One a year is needed of this middle layer for the caster wheel of an outdoor robot, which joins a sealed ball bearing, 22 mm outside and 7 mm wide, to two metal discs. The discs are 100 mm across and 2 mm thick with an 18 mm bore, are bonded to its two faces concentric with the bearing, and should themselves touch the ground. The wheel may carry 130 N when the machine is set down hard, and it stands in sun and wet grass.

The load is light: 130 N on a seat of 21.9 x 7 mm is 0.85 MPa. A plastic core is enough, and ASA stands sunlight. For a single wheel it is milled from 10 mm board, faced, bored and cut out in one set-up so that bore and rim share a centre.

The thickness is 7 mm, the bearing's own width. The discs, whose 18 mm bores are smaller than the bearing, then shut it in from both sides without a circlip. The seat is 21.9 mm, a 0.1 mm press on the bearing, with a 0.5 mm chamfer on one side to start it.

The rim is 99 mm across. It lies 0.5 mm inside the discs, so their metal edges take the ground and the plastic does not wear.

The model, in FreeCAD:

```python
"""Caster core."""

import FreeCAD as App
import Part
from FreeCAD import Vector

CASTER_CORE_T = 7
CASTER_CORE_D = 99
BEARING_SEAT = 21.9
SEAT_CHAMFER = 0.5

core = Part.makeCylinder(CASTER_CORE_D / 2, CASTER_CORE_T)
core = core.cut(Part.makeCylinder(BEARING_SEAT / 2, CASTER_CORE_T))

# top rim of the bearing seat
top_edges = [e for e in core.Edges if e.BoundBox.ZMin > CASTER_CORE_T / 2]
seat_edge = min(top_edges, key=lambda e: e.Length)
core = core.makeChamfer(SEAT_CHAMFER, [seat_edge])

result = core
Part.show(result)
```
